This part closes the top of a delivery robot's round base, keeps spills off the electronics below and ties together four uprights. From its centre, the uprights take M8 screws at x ±72, y ±120. A neck above stands on four spacers with 12 mm spigots, 3 mm long, at x ±120, y ±120; its M8 screws go on into the same uprights. Two 6 mm dowels at x 0, y ±120 bring the neck back to its place. A keyed 20 mm connector, with a flat 9 mm from its axis, sits in the centre. Six M4 cover screws lie at radius 221 mm, at 0, ±56, 180 and 180 ±56 degrees, and the covers need 1.5 mm of adjustment. Stay within a radius of 240 mm. Neck, box and load weigh about 42 kg.

The neck's 42 kg, or 410 N, comes down at four points with an upright's head under each, so the plate is squeezed there and hardly bent. Its real work is to hold the uprights' heads in position and be a roof. A flat disc of 4.76 mm 5052, radius 235 mm, does both and stays light; apart from the openings that the fixings and connector fill, it is closed.

Laser cutting makes all holes but the two for the dowels. Those for the spigots are 12.3 mm wide, and the plate is thicker than the spigots are long, so the spacers seat on their faces. The dowels must be a press fit, which a laser-cut hole can't promise, so these two are drilled small and reamed to 5.97 mm.

The connector's opening has a flat 9.2 mm from the centre to stop it turning. The cover holes are 7 mm for M4 screws, which gives the 1.5 mm of adjustment each way.

The part in FreeCAD (millimetres):

```python
"""Top plate."""

import math
import FreeCAD as App
import Part
from FreeCAD import Vector

PLATE_T = 4.76  # as stocked
CLEAR = {3: 3.4, 4: 4.5, 5: 5.5, 6: 6.6, 8: 9}  # clearance holes, ISO 273 medium
HANGER_ANGLE = 56
HANGER_R = 221
FLOAT_HOLE = 7
UPRIGHT_X = 96
UPRIGHT_Y = 120
TAB_HOLE = 24
TOP_R = 235  # the top plate is a closed roof over the electrics
NECK_BOLTS = 240
SPIGOT_D = 12
DOWEL_HOLE = 5.97
SOCKET_D = 20
SOCKET_FLAT = 9
SIDES = (-1, 1)


def four(x, y, at=(0, 0)):
    """The corners of a rectangle: front left, front right, rear left, rear right."""
    return [(at[0] + i * x, at[1] + j * y) for i in SIDES for j in SIDES]


def pattern(at, pitch):
    return four(pitch[0] / 2, pitch[1] / 2, at)


def polar(r, angle):
    return r * math.cos(math.radians(angle)), r * math.sin(math.radians(angle))


HANGER_ANGLES = [end + k * HANGER_ANGLE for end in (180, 0) for k in (-1, 0, 1)]
RING_SCREWS = [polar(HANGER_R, a) for a in HANGER_ANGLES]
TOP_SCREWS = four(UPRIGHT_X - TAB_HOLE, UPRIGHT_Y)
NECK_SCREWS = pattern((0, 0), (NECK_BOLTS, NECK_BOLTS))
DOWELS = [(0, j * NECK_BOLTS / 2) for j in SIDES]


def holes(places, d):
    """Cylinders for round holes through the plate."""
    return [Part.makeCylinder(d / 2, PLATE_T, Vector(x, y, 0)) for x, y in places]


socket = Part.makeCylinder((SOCKET_D + 0.4) / 2, PLATE_T)
socket = socket.cut(
    Part.makeBox(SOCKET_D, SOCKET_D, PLATE_T, Vector(SOCKET_FLAT + 0.2, -SOCKET_D / 2, 0))
)

plate = Part.makeCylinder(TOP_R, PLATE_T)
plate = plate.cut(
    [socket]
    + holes(TOP_SCREWS, CLEAR[8])
    + holes(NECK_SCREWS, SPIGOT_D + 0.3)
    + holes(DOWELS, DOWEL_HOLE)
    + holes(RING_SCREWS, FLOAT_HOLE)
)

result = plate
Part.show(result)
```
